- This is the core of a powered reel that stores a 60 mm thick bundle of hoses in three layers.
- The reel's axis is the datum. Two flanges of 800 mm diameter stand with their inner faces 660 mm apart, and are welded to the core.
- At least 45 m must go on, ten turns to a layer. The top layer must stay 50 mm below the rims, as nothing guides the bundle sideways.
- The largest hose is 29 mm thick, can lie against the core, and may not be bent tighter than R 150 at its middle.
- The drive slips at 600 N·m.
- Wet, gritty bundle; outdoors.
- 40 a year.

Three limits fix the diameter. The hose needs a core radius of at least 150 - 14.5 = 135.5 mm. Forty-five metres in 30 turns needs about 297 mm of diameter. Three layers kept 50 mm under the rims allow at most 340 mm. At 320 mm the reel holds 47 m, and the rims stand 60 mm proud.

The bundle squeezes the drum. Wound at the slipping torque, the layers pull with 3.2, 2.4 and 1.9 kN. Over a 60 mm turn of 3 mm wall that adds up to about 42 MPa, well within S235.

Tube of this size would have to be bought specially for 40 pieces a year. A 3 mm strip is laser-cut, rolled round and welded along one seam, with about 1 mm left open for the weld. It is 660 mm long and plain-ended, so it sets the distance between the flanges.

The part in OpenSCAD (millimetres):

```openscad
// Reel drum. Rolled from one strip, with a welded seam.

$fn = 360;

DRUM = 320;
DRUM_WIDTH = 660;
DRUM_T = 3;
DRUM_WRAP = 359.6;

rotate_extrude(angle = DRUM_WRAP)
    translate([DRUM / 2 - DRUM_T, -DRUM_WIDTH / 2])
        square([DRUM_T, DRUM_WIDTH]);
```
